A welder grips this shell to lead a robot's torch along a seam. The torch's weight goes through a metal core inside; the shell takes only the hand, up to 100 N, and some spatter. It must not feed a flame.

Datum: the core's flange face, z = 0, and its axis.

- The core's flange, Ø81.8 × 8, centres the shell's open end. Its stem is Ø30.
- A flat metal disc closes the far end at z 163. Two 2.9 mm tapping screws come through it, 25 from the axis, and enter 8 deep. Seen with the display at 0°, they sit at −45° and 135°.
- The display is 66.4 wide and 7 thick, from z 35.8 to 93.2, its face 44 from the axis. Its board and plug stand 10 further in.
- The keypad, 1.2 thick, follows to z 148.7 and narrows from 67 to 51 wide.
- A spare lead coils round the stem at radius 25, from z 48 to 76.

Yearly need: 200.

The hand wants a smooth closed form with pockets for two panels, and spatter asks for a plastic that puts itself out. That points to PC-ABS V0, injection moulded with 3 mm walls. As drawn, two places are thicker and would sink: nearly 6 mm between the notch and the display's opening, and 4.9 on the display's side beyond the pad. Before the mould is cut, the notch must run on to z 33, and the outside beyond the pad must be flattened to 34 from the axis.

The grip steps down from Ø88 at the flange to Ø72 at the far end, where fingers close round it. The inside narrows all the way, so one long core pulls out of the wide end. The mouth is Ø82.4, an easy fit on the flange.

A flat pad carries the panels. The display drops into a pocket of 67 × 58, 7 deep, and rests on a 1 mm ledge round its opening. The keypad lies in a recess of 0.8. A bar of about 3 mm stays between the two openings. The pad's sides have 1° of draft. Sharp outer edges would press into a hand that grips with up to 100 N, so the pad's rim, the notch and both ends of the shell have a 1 mm radius. The notch's inner corners have it too, so that its rim runs round without a break.

The floor has a 30.5 hole for the stem and two bosses, 7 high, with 2.4 mm holes for the screws. A 1.5 radius runs round it inside, against cracks.

The part in build123d (millimetres):

```python
"""Handle shell."""

import math
from build123d import *

HANDLE_L = 163
HANDLE_TURN = -45
HANDLE_WALL = 3
PANEL_X, PANEL_Z, PANEL_W, KEYPAD_W = 44, (33, 93, 149), 72, 52
CORE_D = 26
SHELL_SCREW_Y = 25
CUT = Mode.SUBTRACT
ORIGIN = [(0, 0)]
LEFT = (-1, 0, 0)


def polar(r, angle):
    return (r * math.cos(math.radians(angle)), r * math.sin(math.radians(angle)))


def circle_of(r, angles):
    return [polar(r, a) for a in angles]


def bevelled(corners):
    """Corners (u, v); a third number breaks that corner by so much."""
    points = []
    for k, corner in enumerate(corners):
        if len(corner) == 2:
            points.append(corner)
            continue
        for other in (corners[k - 1], corners[(k + 1) % len(corners)]):
            share = corner[2] / math.dist(corner[:2], other[:2])
            points.append((corner[0] + (other[0] - corner[0]) * share, corner[1] + (other[1] - corner[1]) * share))
    return points


def outline(corners, plane=Plane.XY, radius=0):
    with BuildSketch(plane) as sketch:
        with BuildLine():
            Polyline(*bevelled(corners), close=True)
        make_face()
        if radius:
            fillet(sketch.vertices(), radius)
    return sketch.sketch


def spin(corners, plane=Plane.XY, mode=Mode.ADD):
    """Revolves corners (r, z) about the plane's z."""
    section = outline(corners, Plane(plane.origin, x_dir=plane.x_dir, z_dir=-plane.y_dir))
    revolve(section, Axis(plane.origin, plane.z_dir), mode=mode)


def prism(corners, z0, z1, plane=Plane.XY, radius=0, mode=Mode.ADD):
    extrude(outline(corners, plane.offset(z0), radius), z1 - z0, dir=plane.z_dir, mode=mode)


def both(width, middle=0):
    return (middle - width / 2, middle + width / 2)


def rod(d, z0, z1, at=ORIGIN, plane=Plane.XY, mode=Mode.ADD, sides=0):
    """Round, or with sides: d across flats."""
    with BuildSketch(plane.offset(z0)) as sketch:
        with Locations(*at):
            RegularPolygon(d / 2, sides, major_radius=False) if sides else Circle(d / 2)
    extrude(sketch.sketch, z1 - z0, dir=plane.z_dir, mode=mode)


def hole(d, z0, z1, at=ORIGIN, plane=Plane.XY, sides=0):
    rod(d, z0, z1, at, plane, CUT, sides)


ALONG_X = Plane.YZ  # u = y, v = z, w = x
FROM_FRONT = Plane.XZ  # u = x, v = z, w = -y
HANDLE_ROWS = [(44, 0.5), (44, 32), (42, 36), (42, 92), (36, 124), (36, HANDLE_L)]
HANDLE_FACE = ALONG_X  # the shell and its panel are built facing +x
DISPLAY_T = 7
MOULD_DRAFT = 1
SHELL_BOSS_H = 7
HANDLE_EDGE = 1  # radius of the outer edges that the hand meets
HANDLE_NOTCH = [(PANEL_X + 2, 10), (PANEL_X - 5, 14), (PANEL_X - 8.5, PANEL_Z[0] - 2.4), (PANEL_X + 2, PANEL_Z[0] - 2)]
SHELL_BOSSES = circle_of(SHELL_SCREW_Y, (-90 - HANDLE_TURN, 90 - HANDLE_TURN))


def panel_outline(inset, v0, v1):
    wide, narrow = PANEL_W / 2 - inset, KEYPAD_W / 2 - inset + 2
    right = [(wide, v0), (wide, PANEL_Z[1] + 6), (narrow, PANEL_Z[1] + 26), (narrow, v1)]
    return right + [(-u, v) for u, v in reversed(right)]


def handle_skin():
    """Pad and body are rounded singly, then joined: at its lower edge the pad hardly stands out of the body."""
    with BuildPart() as pad:
        extrude(outline(panel_outline(0, PANEL_Z[0], PANEL_Z[2] + 2), HANDLE_FACE.offset(PANEL_X), 3), PANEL_X - 10, dir=LEFT, taper=-MOULD_DRAFT)
        fillet(pad.edges().group_by(Axis.X)[-1], HANDLE_EDGE)
    with BuildPart() as skin:
        spin([(0, HANDLE_ROWS[0][1]), *HANDLE_ROWS, (0, HANDLE_L)], Plane((0, 0, 0), x_dir=LEFT, z_dir=(0, 0, 1)))  # its seam lies away from the notch
        prism(HANDLE_NOTCH, *both(PANEL_W), FROM_FRONT, HANDLE_EDGE, CUT)
        fillet([e for e in skin.edges() if e.geom_type not in (GeomType.LINE, GeomType.CIRCLE)], HANDLE_EDGE)  # the notch's rim
        fillet(skin.edges().group_by(Axis.Z)[0] + skin.edges().group_by(Axis.Z)[-1], HANDLE_EDGE)
        add(pad.part)
    return skin.part


def handle_room():
    """What the long core leaves: it narrows all the way from the flange's end."""
    floor, flat = HANDLE_L - HANDLE_WALL, HANDLE_NOTCH[2][0] - HANDLE_WALL
    with BuildPart() as room:
        rows = [(r - HANDLE_WALL + lean, min(z, floor)) for (r, z), lean in zip(HANDLE_ROWS, (0.2, -0.2, 0.35, -0.35, 0.25, -0.25))]
        spin([(0, rows[0][1]), *rows, (0, floor)])
        prism([(PANEL_X, 6), *((x - HANDLE_WALL, z - 2) for x, z in HANDLE_NOTCH[1:3]), (flat - 1.5, HANDLE_L), (PANEL_X, HANDLE_L)], *both(2 * PANEL_W), FROM_FRONT, mode=CUT)
        for at in SHELL_BOSSES:
            spin([(0, floor - SHELL_BOSS_H), (3, floor - SHELL_BOSS_H), (3.2, floor), (0, floor)], Plane((*at, 0)), CUT)
        fillet(room.edges().group_by(Axis.Z)[-1], HANDLE_WALL / 2)
    return room.part


top, split_z, end = PANEL_Z
window = lambda inset: [(u, v) for u, v in zip((PANEL_W / 2 - inset,) * 2 + (inset - PANEL_W / 2,) * 2, (top + inset, split_z + 3 - inset, split_z + 3 - inset, top + inset))]
with BuildPart() as shell:
    add(handle_skin())
    add(handle_room(), mode=CUT)
    hole(CORE_D + 4.5, HANDLE_L - HANDLE_WALL, HANDLE_L)
    hole(2.4, HANDLE_L - HANDLE_WALL - SHELL_BOSS_H, HANDLE_L, SHELL_BOSSES)
    for corners, depth in ((window(2.5), DISPLAY_T), (window(3.5), 28), (panel_outline(2, split_z + 1.5, end), 0.8), (panel_outline(3.2, split_z + 2.7, end - 1.2), 28)):
        extrude(outline(corners, HANDLE_FACE.offset(PANEL_X), 1), depth, dir=LEFT, taper=MOULD_DRAFT / 1.5, mode=CUT)

result = shell.part
```
